- Closes the right flank of a pool robot's shell between the front shell and the tail cover, and carries the shut lid's edge.
- Datum: floor, amid the wheels; x out to the right, y rearward, z up.
- Lid edge: a straight line from (y -81, z 166.3) to (y 150, z 177), at about x 156 in front and x 152 at the rear. Ahead of y -47 the lid is cut back from this line by up to 2.4 mm, so that it can swing open.
- Front shell ends at about y -81. The tail cover starts at y 150.4 under the lid and slopes rearward going down, 24° from upright.
- Chassis shelf: top at z 141, 3.5 mm screws from below at x 167.3, y -50 and 105.
- Wheel frame below: top at z 131. Track: from x 178, up to z 146, moving.
- Pump suction can pull the lid down with about 95 N on this side.
- Sun and chlorine; visible. 30,000 a year.

A long, narrow, visible strip that carries a lid has to be stiff without being thick. I mould it in ASA at 2.5 mm and let its section do the work: an upright flank, a ledge about 13 mm wide turned inward, and a short upstand whose edge meets the lid. The two bends keep the edge from sagging under the 95 N, but not from twisting.

The lid bears from y -47 back, about 16 mm inboard of the line about which the section twists: 95 N / 197 mm x 16 mm = 7.7 N mm per mm. The open section, 53 mm round and 2.5 mm thick, has J = 53 x 2.5³ / 3 = 276 mm⁴, and ASA a shear modulus of about 800 MPa. Without ribs, the twist midway between the screws, 155 mm apart, would be 7.7 x 155² / (8 x 800 x 276) = 0.105 rad. The edge would then dip 1.7 mm and the flank's foot swing out over 3 mm, into the track, unless the lid's own stiffness held it back. So two ribs cross the underside of the ledge at y 27 and y 140, from the flank in to x 161 and down to the shelf at z 141. They are 1.5 mm thick at the ledge, to limit sink marks, and 0.95 mm at the foot. The first halves the free length and so quarters the twist; the second props the loaded end behind the rear screw.

The flank reaches x 176.1, so it clears the track by 1.9 mm at rest. With those ribs its foot, 34 mm below the line of twist, still swings out 0.105 / 4 x 34 = 0.9 mm under the 95 N, which leaves 1 mm. Its lower edge stops at z 131.6, just over the wheel frame, and curves down with it at the rear.

Two bosses hang from the ledge onto the chassis shelf, and screws come up into them from below, so none show. They are cored right up to the skin, which limits sink marks. The rear edge follows the tail cover's slope with a 0.4 mm seam.

The model, in build123d:

```python
"""Right trim. x runs out to the left here, so the part lies at negative x."""

import functools
import math
from build123d import *

WALL = 2.5
DRAFT, FINE_DRAFT = 1, 0.6
PILOT = 2.8
BOSS = 7.4
WHEELBASE, AXLE_Z = 315, 73
FRAME_R = 58
TUB_TOP = 141
SHELF_SCREW_X = 167.3
TRIM_SHELF_YS = (-50, 105)
TRIM_RIB_YS = (27, 140)
HEM_Z, SEAM_Y = 91.5, -81
LIP = [(14, 105.6), (50, 106.5), (97, 109.5), (128, 113.5), (140, 107), (152, 90)]  # (x, z) of the opening over a brush
LID_FOOT = (SEAM_Y, 166.3)
LID_HEEL = (150, 177)
CANOPY = {
    -100: [(55, 239), (113.5, 230), (117, 222), (135, 211), (150, 191), (156.5, 163), (169.5, 162.5), (176.2, 146), (178, 20)],
    -57: [(55, 242.7), (112.5, 231.5), (116.5, 222), (135, 210.5), (150, 191), (156.5, 164.5), (169.5, 164), (176.2, 146), (178, 20)],
    -52: [(55, 243.2), (112, 232), (122, 226), (140, 212), (150.5, 191), (156.5, 165), (169.5, 164.5), (176.2, 146), (178, 20)],
    30: [(55, 245), (107, 233), (120, 222), (138, 212), (150, 193), (156.5, 168.5), (169.5, 168), (176.2, 146), (178, 20)],
    110: [(55, 227), (104, 218), (119, 212), (135, 205), (149, 191), (156.5, 172.5), (169.5, 171.5), (176.2, 146), (178, 20)],
    170: [(55, 208), (102, 203), (116, 200), (131, 196), (143, 185), (153, 174), (165, 170), (176.2, 144), (178, 20)],
    196: [(55, 180), (96, 175), (112, 171), (128, 163), (141, 151), (153, 141), (167, 136), (176.4, 120), (178, 20)],
    214: [(55, 126), (96, 125), (112, 123), (128, 120), (141, 116), (153, 113), (167, 111), (176.8, 100), (178, 20)],
    222: [(55, 70), (96, 70), (112, 70), (128, 70), (141, 70), (153, 70), (167, 69), (177.4, 58), (178, 20)]}
CANOPY_STATION_BLENDS = [0.02, 0.02, 0.5, 0.5, 0.25, 0.5, 0.5]
CANOPY_SIDE_BLENDS = [0.5, 0.08, 0.25, 0.3, 0.5, 0.06, 0.2, 0.3]
CUT, KEEP = Mode.SUBTRACT, Mode.INTERSECT


def lean(height, draft=DRAFT):
    return abs(height) * math.tan(math.radians(draft))


def across(half):
    """A whole outline from its half, which starts on or near the centre plane."""
    return [(-x, *rest) for x, *rest in half[::-1] if x] + list(half)


def peg(d, root, tip, spots=((0, 0),), draft=FINE_DRAFT, mode=Mode.ADD, on=Plane.XY):
    """Drafted round bosses or cored holes, d across at the root."""
    way = on.z_dir * (1 if tip > root else -1)
    add([Solid.make_cone(d / 2, d / 2 - lean(tip - root, draft), abs(tip - root), Plane(on.from_local_coords((x, y, root)), z_dir=way)) if draft else
         Solid.make_cylinder(d / 2, abs(tip - root), Plane(on.from_local_coords((x, y, root)), z_dir=way)) for x, y in spots], mode=mode)


def pilot(d, mouth, floor, spots=((0, 0),), on=Plane.XY):
    """Cored holes in which screws form their own thread; d holds 6 mm in."""
    peg(d + 2 * lean(6, FINE_DRAFT), mouth, floor, spots, FINE_DRAFT, CUT, on)


def outline(points, radius=0):
    """A flat face through these corners, rounded if a radius is given."""
    face = Face(Wire.make_polygon([(x, y, 0) for x, y in points]))
    face = face if face.normal_at().Z > 0 else Face(Wire.make_polygon([(x, y, 0) for x, y in points[::-1]]))
    return face.fillet_2d(radius, face.vertices()) if radius else face


def oblong(width, length, radius=0, at=(0, 0)):
    return outline([(at[0] + i * width / 2, at[1] + j * length / 2) for i, j in ((-1, -1), (1, -1), (1, 1), (-1, 1))], radius)


def drawn(face, root, tip, draft=DRAFT, on=Plane.XY):
    """The face drawn out from root to tip, narrowing by the draft."""
    if not draft:
        return Solid.extrude(face.moved(Pos(0, 0, root)), (0, 0, tip - root)).moved(on.location)
    solid = Solid.extrude_taper(face, face.normal_at() * abs(tip - root), draft)
    return (solid if (tip > root) == (solid.center().Z > 0) else solid.mirror(Plane.XY)).moved(on.location * Pos(0, 0, root))


def pad(faces, root, tip, draft=DRAFT, mode=Mode.ADD, on=Plane.XY):
    """Drafted pads, ribs or pockets."""
    add([drawn(face, root, tip, draft, on) for face in (faces if isinstance(faces, list) else [faces])], mode=mode)


def spans(blends):
    """The straights and blends along a row of corners, each as weights of the corners. A blend is the share of both legs that it takes."""
    out, start = [], {0: 1}
    for i, share in enumerate(blends, 1):
        before, after = {i: 1 - share, i - 1: share}, {i: 1 - share, i + 1: share}
        out += [[start, before]] * (start != before) + [[before, {i: 1}, after]] * (share > 0)
        start = after
    return out + [[start, {len(blends) + 1: 1}]]


def sculpt(half_rows, row_blends, half_blends, depth, row_axis, end_axis):
    """A smooth, symmetric solid over a net of corners, or the room that lies depth under its skin. The first and last row are flat across row_axis, the ends of all rows across end_axis."""
    net = [[Vector(p) for p in across(row)] for row in half_rows]
    rows, columns = len(net), len(net[0])
    normal = {(i, j): (net[i][j + 1] - net[i + 1][j]).cross(net[i + 1][j + 1] - net[i][j]).normalized() for i in range(rows - 1) for j in range(columns - 1)}

    def sunk(i, j):
        near = [normal[k] for k in ((i - 1, j - 1), (i - 1, j), (i, j - 1), (i, j)) if k in normal]
        mean = sum(near, Vector()).normalized()
        step = list(mean * (depth * len(near) / sum(mean.dot(n) for n in near)))
        step[row_axis] = {0: 0, rows - 1: depth}.get(i, step[row_axis])
        step[end_axis] *= 0 < j < columns - 1
        return net[i][j] - Vector(step)

    net = [[sunk(i, j) for j in range(columns)] for i in range(rows)]
    mix = lambda u, v: sum((net[i][j] * (a * b) for i, a in u.items() for j, b in v.items()), Vector())
    along, round_about = spans(row_blends), spans([*half_blends[::-1], *[0.5] * (half_rows[0][0][0] == 0), *half_blends])
    faces = [Face.make_bezier_surface([[mix(u, v) for v in vs] for u in us]) for us in along for vs in round_about]
    first, last = (Edge.make_line(net[i][0], net[i][-1]) for i in (0, -1))
    for i, chord in ((0, first), (rows - 1, last)):
        faces.append(Face(Wire([chord, *(Edge.make_bezier(*(mix({i: 1}, v) for v in vs)) for vs in round_about)])))
    faces.append(Face(Wire([first, last, *(Edge.make_bezier(*(mix(u, {j: 1}) for u in us)) for us in along for j in (0, columns - 1))])))
    return Solid(Shell(faces))


FAR = 300


@functools.cache
def canopy(depth=0):
    return sculpt([[(x, y, z) for x, z in row] for y, row in CANOPY.items()], CANOPY_STATION_BLENDS, CANOPY_SIDE_BLENDS, depth, 1, 2)


def crosswise(points, radius=0, half=FAR):
    """A side outline (y, z) drawn right across the robot."""
    return drawn(outline(points, radius), -half, half, 0, Plane.YZ)


def lengthwise(face, front=-FAR, rear=FAR):
    """A front outline (x, z) drawn along the robot."""
    return drawn(face, -rear, -front, 0, Plane.XZ)


def sleeves(spots, foot, boss, bore):
    """Screw bosses that hang from a wall, cored right up to it."""
    with BuildPart() as tubes:
        peg(boss + 2 * lean(80, FINE_DRAFT), foot + 80, foot, spots)
        pilot(bore, foot, foot + 80, spots)
    return tubes.part


@functools.cache
def under_hem():
    """All that lies below the shell's lower edge: it clears the side frames and opens over the brushes."""
    with BuildPart() as below:
        pad(oblong(2 * FAR, 2 * FAR), 0, HEM_Z, 0)
        with BuildSketch(Plane.YZ.offset(-FAR)):
            with Locations((0, AXLE_Z)):
                SlotCenterToCenter(WHEELBASE, 2 * (FRAME_R + 0.6))
        extrude(amount=2 * FAR)
        opening = outline([*across(LIP), (LIP[-1][0] + 1, 50), (-LIP[-1][0] - 1, 50)], 12)
        add([lengthwise(opening, -FAR, -200), lengthwise(opening, 200, FAR)])
    return below.part


def lid_edge(y):
    return y, LID_FOOT[1] + (y - LID_FOOT[0]) * (LID_HEEL[1] - LID_FOOT[1]) / (LID_HEEL[0] - LID_FOOT[0])


def trim_end(z, gap=0):
    return LID_HEEL[0] + gap + lean(LID_HEEL[1] - z, 24), z


def trim_outside():
    with BuildPart() as body:
        add(canopy())
        add(crosswise([(SEAM_Y + 1.3, 100), lid_edge(SEAM_Y + 2.4), LID_HEEL, trim_end(100)]) & lengthwise(oblong(100, 400, at=(190, 100))), mode=KEEP)
    return body.part


def trim_inside():
    with BuildPart() as room:
        add(canopy(WALL))
        add(under_hem())
        add(sleeves([(SHELF_SCREW_X, y) for y in TRIM_SHELF_YS], TUB_TOP, BOSS, PILOT), mode=CUT)
        # ribs that stand on the chassis's shelf: they keep the lid's load from twisting the flank into the track
        pad([oblong(20, 1.6, at=(171, y)) for y in TRIM_RIB_YS], 172, TUB_TOP, FINE_DRAFT, CUT)
    return room.part


@functools.cache
def make_left_trim():
    with BuildPart() as trim:
        add(trim_outside())
        add(trim_inside(), mode=CUT)
    return trim.part


with BuildPart() as trim:
    add(mirror(make_left_trim(), Plane.YZ, mode=Mode.PRIVATE))

result = trim.part
```
